- Holds the motor that turns a robot's tool, as a cartridge pushed into the wrist from the front.
- Datum: the joint with the motor's front shield; distances run rearward.
- Wrist: a 46 mm seat with its floor at 3 mm, four M2 threads on a 42 mm circle, then a 37.2 mm bore.
- Front shield: 34.91 mm spigot, 3 mm long; two M2 screws on the same 42 mm circle.
- Stator 35 mm diameter, from 6.5 to 30.5 mm; its rear winding ends at 34.5 mm.
- Rear bearing 8 x 16 x 5 mm, from 39 to 44 mm, pushed forward by a spring washer that needs 0.8 mm.
- Brake: mounting face at 46 mm, two M2 screws on a 25 mm circle, 0.4 N m.
- The stator's leads leave rearward.
- 3,000 a year.

There is 37.2 mm for a 35 mm stator, so no room for a separate rear shield with its own screws. I make tube and rear wall in one piece, turned from 6061-T6. The seats of stator and rear bearing are bored in one chucking, which keeps the rotor central.

The body is 37 mm outside and 34.95 mm inside: a wall of 1 mm. The stator is shrunk in with 0.05 mm, which stresses it to at most 0.05 / 35 × 69,000 = 99 MPa. It enters from the front and stops on a ledge at 30.5 mm, where the bore narrows to 33 mm.

The rear wall is 7 mm thick. It takes the bearing's 16.01 mm sliding seat and the brake's threads. A 10 mm wide notch, milled through one side of it, lets the leads out. In front, a 3 mm flange fits the wrist's 46 mm seat and takes the six M2 screws of the 42 mm circle.

The model, in CadQuery:

```python
"""J6 motor housing. Its joint with the front shield lies at z = -5, and rearward is -z."""

import cadquery as cq

LEAD_IN = 0.4
SLIP = 0.04
FIT_M5 = 0.01
SPIGOT = 2
SHOULDER = 2
CLEAR = {2: 2.4, 2.5: 2.9, 3: 3.4, 4: 4.5, 5: 5.5, 6: 6.6, 10: 11}

# Wrist motor
d, flange, housing, shield = 48, 6, 40, 5
stator_d, stack, winding = 35, 24, 3
rear_d = 16  # 688 bearing
brake_pcd, brake_screw = 25, 2

LEAD_NOTCH = 10
PRELOAD_ROOM = 0.8
J6_BODY_D, J6_FLANGE_D, J6_PCD, J6_SCREW = 37, 46, 42, 2  # the J6 motor, a cartridge that is bolted into the nose
J6_JOINT = -5
J6_SEAT = -8

# Shrunk onto the stator, which it earths and cools; it is still tight at 100 degrees C.
bore = stator_d - round(0.0014 * stator_d, 2)
shield_z = -flange - housing
brake_z = shield_z - shield
stack_z = -flange - SPIGOT - winding - 0.5
stack_end = stack_z - stack
ledge = stator_d - 2  # The bore of the shoulder that the stator stops on.

# From the mouth of the rear bearing's seat to the face that the brake sits on
seat_r, way_r = (rear_d + FIT_M5) / 2, (rear_d - 3) / 2
mouth, floor = shield_z + SPIGOT, brake_z + SHOULDER - PRELOAD_ROOM
body_r, rim_r, bore_r = J6_BODY_D / 2, (J6_FLANGE_D - SLIP) / 2, bore / 2

section = [
    (seat_r + LEAD_IN, mouth), (seat_r, mouth - LEAD_IN),
    (seat_r, floor), (way_r, floor), (way_r, brake_z),
    (body_r - LEAD_IN, brake_z), (body_r, brake_z + LEAD_IN),
    (body_r, J6_SEAT),
    (rim_r - LEAD_IN, J6_SEAT), (rim_r, J6_SEAT + LEAD_IN),
    (rim_r, J6_JOINT),
    (bore_r + LEAD_IN, J6_JOINT), (bore_r, J6_JOINT - LEAD_IN),
    (bore_r, stack_end), (ledge / 2, stack_end), (ledge / 2, mouth),
]
body = cq.Workplane("XZ").polyline(section).close().revolve(360, (0, 0), (0, 1))

# The notch that lets out the leads of the rear winding head
notch_z = mouth + 0.5
outside, inside = d / 2 + LEAD_NOTCH, stator_d / 2 - 3 + 2.5
notch = (
    cq.Workplane("XY", origin=((outside + inside) / 2, 0, notch_z))
    .slot2D(outside - inside + LEAD_NOTCH, LEAD_NOTCH)
    .extrude(brake_z - notch_z)
)

brake_holes = (
    cq.Workplane("XY", origin=(0, 0, brake_z))
    .polarArray(brake_pcd / 2, 135, 360, 2)
    .circle(brake_screw / 2)
    .extrude(shield + SPIGOT)
)
flange_holes = (
    cq.Workplane("XY", origin=(0, 0, J6_JOINT))
    .polarArray(J6_PCD / 2, 45, 360, 4)
    .circle(CLEAR[J6_SCREW] / 2)
    .extrude(J6_SEAT - J6_JOINT)
)
flange_taps = (
    cq.Workplane("XY", origin=(0, 0, J6_JOINT))
    .polarArray(J6_PCD / 2, 90, 360, 2)
    .circle(J6_SCREW / 2)
    .extrude(J6_SEAT - J6_JOINT)
)

result = body.cut(notch).cut(brake_holes).cut(flange_holes).cut(flange_taps)
```
